- Last wheel in each of the six geared drives of a floor-cleaning robot.
- It meshes with a 12-tooth pinion: module 0.7, 20 degrees, profile shift +0.3, at 19.95 mm centres. The stage must give 3.75:1.
- The pinion is nylon in five drives and acetal in one, the roller brush's, which runs at up to 0.06 N m.
- It sits on a steel shaft with a knurled seat, 4.5 mm across and 4.4 mm long. That length is also all the room there is along the shaft.
- Torque: up to 0.19 N m running, 0.8 N m for a moment when a wheel jams.
- Up to 1,100 rpm, greased, in a closed case.
- 600,000 a year.

At 600,000 a year a moulded gear needs no cutting, and acetal runs well on nylon. On the roller brush's acetal pinion it wears faster and may squeak. The teeth there are greased and carry only 0.06 N m / 15.75 mm = 4 N, but that drive is the fastest, at 1,100 rpm. Load times speed is twice that of the mop drives, with 12 N at 170 rpm, so I accept the pair only if a life test of the roller drive shows that the teeth last. The ratio gives 45 teeth, and the centre distance gives a shift of −0.3.

The teeth are 4 mm wide. A jam puts 0.8 N m / 15.75 mm = 51 N on them. When one tooth carries it alone, the load sits at most 1.2 mm above a root 1.25 mm thick. That bends it to about 58 MPa, just below acetal's yield, which I accept for a jam. Running at 0.19 N m gives 14 MPa. Both figures leave out the notch at the root, and acetal cracks from sharp corners, so the corners there have a radius of 0.2 mm. The pinion's tips pass 0.23 mm above the root, so they clear it.

The web is 2.2 mm thick, in a recess 1.8 mm deep, so the wheel shrinks evenly and the gate's scar stays below the face. A 9 mm collar adds 0.4 mm to the hub and uses the knurl's full length. The bore is 4.3 mm for the press fit, with a small chamfer at each end. A bore of 4.46 mm doesn't hold in a jam. There the knurl bites only 0.02 mm deep, and a straight one of 0.5 mm pitch has 28 ridges, so 0.8 N m / 2.25 mm = 356 N presses on 2.5 mm² of acetal: about 145 MPa, over twice its yield. Friction takes half of that at best. In the 4.3 mm bore the ridges bite 0.1 mm deep over the 4.1 mm that the chamfers leave, so they bear on 11.5 mm² and press with 31 MPa, about half the yield.

The model, in CadQuery:

```python
"""Output gear."""

import math
import cadquery as cq

MODULE, WHEEL_TEETH, SHIFT, BACKLASH, PRESSURE_ANGLE = 0.7, 45, 0.3, 0.14, 20
FACE = 4
WEB = 2.2
GEAR_SEAT_D = 4.5
GEAR_BORE_D = GEAR_SEAT_D - 0.2  # the knurl's ridges bite 0.1 mm deep
GEAR_SEAT_L = 4.4


def polar(r, angle):
    return r * math.cos(math.radians(angle)), r * math.sin(math.radians(angle))


def gear_wheel(teeth, hub_d):
    shift, angle = -SHIFT, math.radians(PRESSURE_ANGLE)
    pitch = MODULE * teeth / 2
    base, tip, root = pitch * math.cos(angle), pitch + MODULE * (0.92 + shift), pitch - MODULE * (1.25 - shift)
    thick = MODULE * (math.pi / 2 + 2 * shift * math.tan(angle)) - BACKLASH / 2

    def involute(a):
        return math.tan(a) - a

    def on(r, flank, tooth):
        half = thick / 2 / pitch + involute(angle) - involute(math.acos(min(1, base / r)))
        return polar(r, 360 * tooth / teeth + flank * math.degrees(half))

    outline = cq.Workplane("XY").moveTo(*on(root, -1, 0))
    for k in range(teeth):
        outline = (
            outline.threePointArc(on(pitch, -1, k), on(tip, -1, k))
            .lineTo(*on(tip, 1, k))
            .threePointArc(on(pitch, 1, k), on(root, 1, k))
            .lineTo(*on(root, -1, k + 1))
        )
    wheel = (
        outline.close()
        .extrude(FACE)
        .edges("|Z")
        .filter(lambda e: math.hypot(e.Center().x, e.Center().y) < pitch)
        .fillet(0.2)  # acetal cracks from sharp roots
    )
    recess = cq.Workplane("XY").circle(25 / 2).circle(hub_d / 2).extrude(FACE - WEB)
    return wheel.cut(recess)


seat = cq.Workplane("XY", origin=(0, 0, FACE)).circle(9 / 2).extrude(GEAR_SEAT_L - FACE)
bore = cq.Workplane("XY").circle(GEAR_BORE_D / 2).extrude(GEAR_SEAT_L)
gear = gear_wheel(WHEEL_TEETH, 11).union(seat).cut(bore)

# Chamfers the mouths of the bore
result = (
    gear.edges("%CIRCLE")
    .edges(cq.selectors.BoxSelector((-3, -3, -1), (3, 3, GEAR_SEAT_L + 1), boundingbox=True))
    .chamfer(0.2)
)
```
